A gripper holds food trays by one edge, and four equal pads stand between its metal and the tray. Two sit on an upright plate, on a strip about 20.5 mm high, and back the tray's rim; two sit under a clamp bar, on a flat 25 mm deep, and press the tray's floor. The bar's upright stands 28 mm in front of the plate, and the rim between them is 21 mm wide and needs about 1 mm of play. The pair under the bar shares 140 N, at most 200 N. Pads meet water, grease and wiping. Yearly need: 2,400.

One pad has to serve both places. Its thickness follows from the rim: 28 mm less 21 mm of rim and 1 mm of play leaves 6 mm.

The plate's strip limits the height to 20 mm, which also fits the bar's 25 mm flat. The length of 50 mm spreads the load: 100 N on about 1,000 mm² is 0.1 MPa, so the rubber hardly sinks and doesn't mark the tray.

Nitrile grips wet metal and stands grease. The pads under the bar touch the tray's inside, where food lies, and common industrial nitrile isn't meant for that: the sheet must be a nitrile sold for food contact, and so must the glue. The pad is a plain block with 4 mm corners, which are less easily peeled than sharp ones. It has no holes, as it is glued on over its whole back. It is die cut from sheet, and the same piece goes to all four places, with no left or right.

The model, in CadQuery:

```python
"""Clamp pad."""

import cadquery as cq

PAD_SIZE = (50, 20)
PAD_T = 6

result = cq.Workplane("XY").box(*PAD_SIZE, PAD_T, centered=(True, True, False)).edges("|Z").fillet(4)
```
